This part carries the light source and circuit board of a motor's optical encoder. Heights are from the bracket's rear face, angles about the shaft.

- Bracket: centring step 19.58 mm in diameter, running 1 mm down from the face; M2 threads 8 mm out at 0° and 180°.
- On the bracket: a bearing clamp 12.4 x 18.2 mm and 0.7 mm high, its long side at 90°, with 3.2 mm screw heads 7.3 mm out, up to 1.75 mm high.
- Turning hub: 9 mm across. Its set screw, at 3.65 mm, is reached from 135° with a 0.9 mm key.
- Code disc: 18 mm across, underside at 5.75 mm.
- Board: underside at 8.2 mm, holes 11.6 mm out at 45° and 225°.
- Emitter: 3 mm across, 3.1 mm high, 7.4 mm out at 315°. Its bare legs, 0.4 mm square and 1.6 mm apart between centres, leave it 0.5 mm above its foot, run outward and rise 10.4 mm out.

A cover leaves 22.5 mm square inside. 10,000 a year, at about 80 °C.

Features at many different heights, 10,000 times a year, call for a die casting in A380. Machining then finishes the register and the post tops, and cuts the emitter's seat, the slot for its legs and the screw holes.

A 19.6 mm register drops 0.8 mm over the bracket's step and centres the part. The deck is 5.2 mm high, 0.55 mm below the disc. Its 9.8 mm bore clears the hub by at least 0.4 mm all round. A relief underneath clears the clamp, and a slot through the deck clears its screw heads. Two counterbored M2 screws hold the part, with their heads below the deck.

Two posts rise past the disc to 8.2 mm and take the board on blind M2 threads. Since they set the detector's gap, their tops are machined.

The emitter stands in a 3.1 mm seat, 0.1 mm below the deck. The metal is earthed and the legs are bare, so their slot fans out by 8° on each side and keeps about 0.4 mm clear. A second slot at 135°, at least 2.4 mm wide, lets the key in.

The model, in CadQuery:

```python
"""Encoder base. Carries the emitter and the board; z = 0 lies on the rear bracket."""

from math import cos, radians, sin, sqrt, tan
import cadquery as cq

TIE_ANGLES = (45, 225)
EASY = 0.1
EDGE = 0.2
STOCK = 0.3  # on the machined faces of die castings
CAST_DRAFT = 1.5
CORE_DRAFT = 4
TAP_DRILL = {1.6: 1.25, 2: 1.6, 2.5: 2.05, 3: 2.5}
CLEAR = {1.6: 1.8, 2: 2.4, 3: 3.4}
DRILL_POINT, CUT_D = 118, 40  # a turning cut runs out at CUT_D, past the posts
BASE_AT = 54.6
TIE_CBORE_D = 4
STEP_D = 19.6
RETAINER_R = 7.3
BASE_SCREW_R, BASE_ANGLES = 8, (0, 180)
BASE_D, BASE_RIM, BASE_DECK, BASE_BORE = 22, 0.8, 5.2, 9.8
RELIEF_W, RELIEF_H, HEAD_SLOT_W, BASE_CBORE = 13.2, 0.9, 4, 2.5
WINDOW_W, WINDOW_FLOOR, WINDOW_ANGLE = 2.4, 2, 135
POST_R, POST_D, POST_THREAD, POST_DRILLED = 11.6, 4.4, 5, 5.8
TRACK_R, EMITTER_D, EMITTER_ANGLE = 7.4, 3, 315
LEG_SLOT_ANGLES = (-8, 8)  # the slot fans out from the emitter's seat, so its bare legs stand clear of the earthed base
BOARD_AT = 62.8
POST_H = BOARD_AT - BASE_AT


def polar(r, angle):
    return r * cos(radians(angle)), r * sin(radians(angle))


def spots(r, angles, z=0):
    return [(*polar(r, a), z) for a in angles]


def half_section(profile):
    """The section of a round piece, from (diameter, z) corners."""
    return cq.Workplane("XZ").polyline([(d / 2, z) for d, z in profile]).close()


def drawn(d, depth, draft):
    """The diameter that is left of d after depth at this draft."""
    return d - 2 * depth * tan(radians(draft))


def blind_thread(size, thread, drilled):
    """The room of a blind tapped hole that runs down from z = 0."""
    core = TAP_DRILL[size]
    point = core / 2 / tan(radians(DRILL_POINT / 2))
    return half_section(
        [(0, 0), (size, 0), (size, -thread), (core, -thread), (core, -drilled), (0, -drilled - point)]
    ).revolve()


BASE_REGISTER = [(STEP_D + 2 * EDGE, -BASE_RIM), (STEP_D, -BASE_RIM + EDGE), (STEP_D, 0)]


def encoder_base_casting():
    """As it leaves the die, which parts at its rim."""
    rim, deck = -BASE_RIM - STOCK, BASE_DECK
    casting = half_section(
        [(0, rim), (drawn(BASE_D, rim - deck, CAST_DRAFT), rim), (BASE_D, deck), (0, deck)]
    ).revolve()
    post_top = POST_H + STOCK
    post = half_section(
        [(0, rim), (drawn(POST_D, rim - POST_H, CAST_DRAFT), rim), (POST_D, post_top), (0, post_top)]
    ).revolve()
    for spot in spots(POST_R, TIE_ANGLES):
        casting = casting.union(post.translate(spot))
    register = STEP_D - 2 * STOCK
    register_top = drawn(register, BASE_RIM, CORE_DRAFT)
    casting = casting.cut(
        half_section([(0, rim), (register, rim), (register_top, -STOCK), (0, -STOCK)]).revolve()
    )
    # Room for the bearing retainer, the disc's hub and the retainer's screw heads
    relief = cq.Sketch().circle(register_top / 2).rect(RELIEF_W, BASE_D, mode="i")
    casting = casting.cut(
        cq.Workplane("XY")
        .workplane(offset=-STOCK)
        .placeSketch(relief)
        .extrude(RELIEF_H + STOCK, taper=CORE_DRAFT)
    )
    bore_r, slot_x, slot_y = BASE_BORE / 2, HEAD_SLOT_W / 2, RETAINER_R - 0.2
    slot_end = slot_y + slot_x
    # The bore runs into the head slots with a radius, centred at (slot_x + blend, blend_y)
    blend = 0.8
    blend_y = sqrt((bore_r + blend) ** 2 - (slot_x + blend) ** 2)
    x = (slot_x + blend) * bore_r / (bore_r + blend)
    y = blend_y * bore_r / (bore_r + blend)
    casting = casting.cut(
        cq.Workplane("XY", origin=(0, 0, RELIEF_H))
        .moveTo(x, -y)
        .threePointArc((bore_r, 0), (x, y))
        .tangentArcPoint((slot_x, blend_y), relative=False)
        .lineTo(slot_x, slot_y)
        .threePointArc((0, slot_end), (-slot_x, slot_y))
        .lineTo(-slot_x, blend_y)
        .tangentArcPoint((-x, y), relative=False)
        .threePointArc((-bore_r, 0), (-x, -y))
        .tangentArcPoint((-slot_x, -blend_y), relative=False)
        .lineTo(-slot_x, -slot_y)
        .threePointArc((0, -slot_end), (slot_x, -slot_y))
        .lineTo(slot_x, -blend_y)
        .tangentArcPoint((x, -y), relative=False)
        .close()
        .extrude(deck - RELIEF_H, taper=-CAST_DRAFT * 2)
    )
    # The key's way to the hub's set screw
    return casting.cut(
        cq.Workplane("XY", origin=(0, 0, WINDOW_FLOOR))
        .transformed(rotate=(0, 0, WINDOW_ANGLE))
        .center(BASE_D / 2, 0)
        .rect(BASE_D, WINDOW_W)
        .extrude(deck - WINDOW_FLOOR, taper=-CORE_DRAFT)
    )


base = encoder_base_casting()
base = base.cut(
    half_section(
        [(0, 0), *reversed(BASE_REGISTER), (CUT_D, -BASE_RIM), (CUT_D, -BASE_RIM - 1), (0, -BASE_RIM - 1)]
    ).revolve()
)
base = base.cut(cq.Workplane("XY", origin=(0, 0, POST_H)).circle(CUT_D / 2).extrude(2 * STOCK))

# The emitter's seat, and the slot for its legs
seat = cq.Workplane("XY", origin=(*polar(TRACK_R, EMITTER_ANGLE), WINDOW_FLOOR))
base = base.cut(seat.circle((EMITTER_D + EASY) / 2).extrude(BASE_DECK))
for angle in LEG_SLOT_ANGLES:
    base = base.cut(
        cq.Workplane("XY", origin=(*polar(TRACK_R, EMITTER_ANGLE), WINDOW_FLOOR))
        .transformed(rotate=(0, 0, EMITTER_ANGLE + angle))
        .center(TRACK_R / 2, 0)
        .rect(TRACK_R, WINDOW_W)
        .extrude(BASE_DECK)
    )

base = (
    base.copyWorkplane(cq.Workplane("XY", origin=(0, 0, BASE_DECK)))
    .pushPoints(spots(BASE_SCREW_R, BASE_ANGLES))
    .cboreHole(CLEAR[2], TIE_CBORE_D, BASE_CBORE)
)
for spot in spots(POST_R, TIE_ANGLES, POST_H):
    base = base.cut(blind_thread(2, POST_THREAD, POST_DRILLED).translate(spot))

result = base
```
